Output shaft and last wheel of a steering servo, 10,000 a year. Heights are from the lower bearing's top face.

- Bearings: 5 mm bore from −3 to 0; 6 mm bore from 11.5 to 14.5 mm.
- Driven by a hardened pinion: 10 teeth, module 0.5, 20°, profile shift +0.35, axis 11 mm away, toothed from 4.0 to 8.5 mm.
- Wheels on that axis: 15.7 mm across at 0.4 to 1.6 mm, and 14.5 mm across at 8.5 to 10.7 mm.
- Horn: standard 23-tooth serration, 5.9 mm over the teeth, from 15.8 to 19.6 mm, with an M3 screw.
- Sensor peg from below, up to 0.2 mm high: 2.94 x 2.68 mm, the two corners that face the pinion's axis at mid-travel bevelled, sprung across the 2.68 mm.
- Housing stops, 5.2 to 9 mm from the axis and above 8.4 mm, to be met after 95° each way from mid-travel. They stand on the pinion's side, so what meets them points away from the pinion at mid-travel.
- Torque up to 2.1 N·m, also against the stops.

Wheel, serration, an odd-shaped socket and a stop on one axis suit metal injection moulding. The last mesh carries 2.1 / 0.0085 = 247 N, so the steel is 420, hardened. The teeth are hobbed and the journals ground to 4.99 and 5.99 mm, because a sintered surface is not accurate enough for either.

The 11 mm distance gives 34 teeth, 4 mm wide, with a shift of −0.35. Below a 1.8 mm web the wheel is hollow, which evens out the walls for sintering and saves mass.

The shaft is 5.8 mm thick beside the lower neighbour wheel, with about 0.2 mm to spare, and 6.8 mm beside the upper one.

A fin 2 mm thick reaches out to 7.5 mm and meets the stops. At the serration, round the M3 hole, torsion is about 86 MPa.

The sensor socket is 3.1 x 2.6 mm with a flared mouth. It squeezes the peg by 0.08 mm, and its bevels allow one position only.

The model, in FreeCAD:

```python
"""Output gear. The lower bearing's top face is at z = 24, and the pinion's axis at x = -11. Shaft, wheel, spline and stop fin are one steel moulding; its teeth are hobbed and its journals ground."""

import math
import FreeCAD as App
import Part
from FreeCAD import Vector

Z_UPPER_SEAM = 24.0
DRAFT = 0.6
EDGE_R = 0.25
PRESSURE_ANGLE = 20


class Gear:
    def __init__(self, module, teeth, shift, width, backlash=0.02):
        self.module = module
        self.teeth = teeth
        self.shift = shift
        self.width = width
        self.backlash = backlash

    @property
    def pitch_d(self):
        return self.module * self.teeth

    @property
    def tip_d(self):
        return self.pitch_d + 2 * self.module * (1 + self.shift)

    @property
    def root_d(self):
        return self.tip_d - 4.5 * self.module


OUTPUT_WHEEL = Gear(0.5, 34, -0.35, 4.0, 0.01)
Z_DECK = Z_UPPER_SEAM


class Bearing:
    def __init__(self, bore, shoulder):
        self.bore = bore
        self.shoulder = shoulder


LOWER_BEARING, UPPER_BEARING = Bearing(5, 5.8), Bearing(6, 6.8)  # MR95ZZ and MR106ZZ
JOURNAL_PLAY = 0.01
SHAFT_END_PLAY = 0.1
Z_UPPER_BEARING = 35.5
Z_SHAFT, Z_OUTPUT_WHEEL, Z_SPLINE, Z_SHAFT_TOP = 20.9, 28.0, 39.8, 43.6
Z_WHEEL_TOP, Z_SHOULDER = Z_OUTPUT_WHEEL + OUTPUT_WHEEL.width, Z_UPPER_BEARING - SHAFT_END_PLAY
LOWER_JOURNAL, UPPER_JOURNAL = LOWER_BEARING.bore - JOURNAL_PLAY, UPPER_BEARING.bore - JOURNAL_PLAY
SPLINE_TEETH = 23
SPLINE_D = 5.9
SPLINE_ROOT_D = 5.2
SPLINE_V = (5.15, 5.95)
SPLINE_NOSE_D, SHAFT_CHAMFER, WHEEL_WEB, WHEEL_ROOM_D, WEB_R = 5.1, 0.2, 1.8, 12.6, 0.5
HORN_THREAD, HORN_PITCH, HORN_THREAD_L, HORN_HOLE_L = 3.0, 0.5, 7.0, 9.0
DRIVE_SOCKET, DRIVE_BEVEL, DRIVE_R = (3.1, 2.6), 0.9, 0.3  # for the sensor coupling: oblong, with two corners bevelled
DRIVE_FLARE, DRIVE_MOUTH_L, DRIVE_L, SHAFT_CORE_D, SHAFT_CORE_L = 0.15, 2.3, 3.5, 2.4, 10.0
STOP_FIN_T = 2.0
STOP_FIN_R = 7.5
Z_STOP_FIN = 34.9


def level(z):
    return Vector(0, 0, z)


def edges_at(part, z):
    return [e for e in part.Edges if abs(e.CenterOfMass.z - z) < 1e-4]


def polar(radius, angle, z=0.0):
    return Vector(radius * math.cos(angle), radius * math.sin(angle), z)


def turned(*outline):
    """A solid of revolution about z through (diameter, z) corners."""
    points = [Vector(d / 2, 0, z) for d, z in outline]
    face = Part.Face(Part.makePolygon(points + points[:1]))
    return face.revolve(Vector(0, 0, 0), Vector(0, 0, 1), 360)


def drafted(d, z_root, z_tip):
    """A round boss or core pin, d across at its root, that narrows toward its tip."""
    tip = d - 2 * abs(z_tip - z_root) * math.tan(math.radians(DRAFT))
    return turned((0, z_root), (d, z_root), (tip, z_tip), (0, z_tip))


def round_ended(tail, x, y, r, z):
    """A closed outline at height z: the tail's corners from +y to -y, then two rounded corners at (x, -y) and (x, y)."""
    k = r * (1 - math.sqrt(0.5))
    path = [Vector(px, py, z) for px, py in tail + [(x - r, -y)]]
    a, b = Vector(x, -y + r, z), Vector(x, y - r, z)
    end = Vector(x - r, y, z)
    curves = [Part.LineSegment(p, q) for p, q in zip(path, path[1:])]
    curves += [
        Part.Arc(path[-1], Vector(x - k, -y + k, z), a),
        Part.LineSegment(a, b),
        Part.Arc(b, Vector(x - k, y - k, z), end),
        Part.LineSegment(end, path[0]),
    ]
    return Part.Wire([curve.toShape() for curve in curves])


def teeth(gear):
    """An involute outline with its first tooth on +x."""
    m, pressure, pitch = gear.module, math.radians(PRESSURE_ANGLE), 2 * math.pi / gear.teeth
    base, root, tip = gear.pitch_d / 2 * math.cos(pressure), gear.root_d / 2, gear.tip_d / 2
    thickness = m * (math.pi / 2 + 2 * gear.shift * math.tan(pressure)) - gear.backlash

    def half_angle(radius):
        roll = math.acos(base / radius)
        return thickness / gear.pitch_d + math.tan(pressure) - pressure - math.tan(roll) + roll

    foot = max(base, root + 0.4 * m)
    flank = [(r, half_angle(r)) for r in (foot, 0.55 * foot + 0.45 * tip, tip)]
    root_fillet = [flank[0], (root + 0.12 * m, half_angle(foot) + 0.1 * m / root), (root, half_angle(foot) + 0.35 * m / root)]
    arcs = [
        [(r, -a) for r, a in reversed(root_fillet)],
        [(r, -a) for r, a in flank],
        [(tip, side * half_angle(tip)) for side in (-1, 0, 1)],
        flank[::-1],
        root_fillet,
        [root_fillet[-1], (root, pitch / 2), (root, pitch - root_fillet[-1][1])],
    ]
    edges = [Part.Arc(*[polar(r, k * pitch + a) for r, a in arc]).toShape() for k in range(gear.teeth) for arc in arcs]
    return Part.Face(Part.Wire(edges))


def spline():
    """The horn spline."""
    length = Z_SHAFT_TOP - Z_SPLINE
    points = [polar(SPLINE_V[k % 2] / 2, k * math.pi / SPLINE_TEETH, Z_SPLINE) for k in range(2 * SPLINE_TEETH)]
    solid = Part.Face(Part.makePolygon(points + points[:1])).extrude(level(length))
    solid = solid.common(Part.makeCylinder(SPLINE_D / 2, length, level(Z_SPLINE)))
    return solid.fuse(Part.makeCylinder(SPLINE_ROOT_D / 2, length, level(Z_SPLINE))).removeSplitter()


def drive_section(z, along=0.0, across=0.0):
    """The sensor coupling's socket, made longer and wider; its bevelled end lets the peg in one way only."""
    x, y = (DRIVE_SOCKET[0] + along) / 2, (DRIVE_SOCKET[1] + across) / 2
    bevel = DRIVE_BEVEL + across / 2
    tail = [(-x + bevel, y), (-x, y - bevel), (-x, -y + bevel), (-x + bevel, -y)]
    return round_ended(tail, x, y, DRIVE_R, z)


def shaft_room():
    """The coupling's socket behind its flared mouth, and the core above it."""
    section = drive_section(Z_SHAFT + DRIVE_MOUTH_L)
    mouth = Part.makeLoft([drive_section(Z_SHAFT, 2 * DRIVE_FLARE, 2 * DRIVE_FLARE), section], True, True)
    socket = Part.Face(section).extrude(level(DRIVE_L - DRIVE_MOUTH_L))
    core_pin = drafted(SHAFT_CORE_D, Z_SHAFT + DRIVE_L, Z_SHAFT + SHAFT_CORE_L)
    return mouth.fuse([socket, core_pin]).removeSplitter()


def wheel_room():
    """The hollow under the output wheel's web."""
    z_web = Z_WHEEL_TOP - WHEEL_WEB
    room = drafted(WHEEL_ROOM_D, Z_OUTPUT_WHEEL, z_web)
    room = room.cut(drafted(UPPER_BEARING.shoulder, z_web, Z_OUTPUT_WHEEL))
    return room.makeFillet(WEB_R, edges_at(room, z_web))


def stop_fin():
    """The stop fin on the wheel, drafted toward its top."""
    height = Z_STOP_FIN - Z_WHEEL_TOP
    outlines = []
    for z, inset in ((Z_WHEEL_TOP, 0.0), (Z_STOP_FIN, height * math.tan(math.radians(DRAFT)))):
        y = STOP_FIN_T / 2 - inset
        outlines.append(round_ended([(inset, y), (inset, -y)], STOP_FIN_R - inset, y, EDGE_R - inset, z))
    return Part.makeLoft(outlines, True, True)


def drill_point(d):
    return d / 2 / math.tan(math.radians(70))


c, lean, core = SHAFT_CHAMFER, 2 * math.tan(math.radians(DRAFT)), HORN_THREAD - HORN_PITCH
lower, upper = LOWER_BEARING.shoulder, UPPER_BEARING.shoulder

wheel = teeth(OUTPUT_WHEEL).translated(level(Z_OUTPUT_WHEEL)).extrude(level(OUTPUT_WHEEL.width))
wheel = wheel.cut(wheel_room())
lower_shaft = turned(
    (0, Z_SHAFT), (LOWER_JOURNAL - 2 * c, Z_SHAFT), (LOWER_JOURNAL, Z_SHAFT + c), (LOWER_JOURNAL, Z_DECK), (lower, Z_DECK),
    (lower + lean * (Z_OUTPUT_WHEEL - Z_DECK), Z_OUTPUT_WHEEL), (0, Z_OUTPUT_WHEEL))
upper_shaft = turned(
    (0, Z_WHEEL_TOP), (upper + lean * (Z_SHOULDER - Z_WHEEL_TOP), Z_WHEEL_TOP), (upper, Z_SHOULDER),
    (UPPER_JOURNAL, Z_SHOULDER), (UPPER_JOURNAL, Z_SPLINE), (0, Z_SPLINE))
horn_spline = spline().common(turned(
    (0, Z_SPLINE), (SPLINE_NOSE_D + 2 * (Z_SHAFT_TOP - Z_SPLINE), Z_SPLINE), (SPLINE_NOSE_D, Z_SHAFT_TOP), (0, Z_SHAFT_TOP)))
shaft = wheel.fuse([lower_shaft, upper_shaft, horn_spline, stop_fin()]).removeSplitter()

# M3 for the horn screw, and the coupling's socket
z_thread, z_hole = Z_SHAFT_TOP - HORN_THREAD_L, Z_SHAFT_TOP - HORN_HOLE_L
shaft = shaft.cut(turned(
    (0, Z_SHAFT_TOP), (HORN_THREAD, Z_SHAFT_TOP), (HORN_THREAD, z_thread), (core, z_thread), (core, z_hole), (0, z_hole - drill_point(core))))
shaft = shaft.cut(shaft_room())

result = shaft
Part.show(result)
```
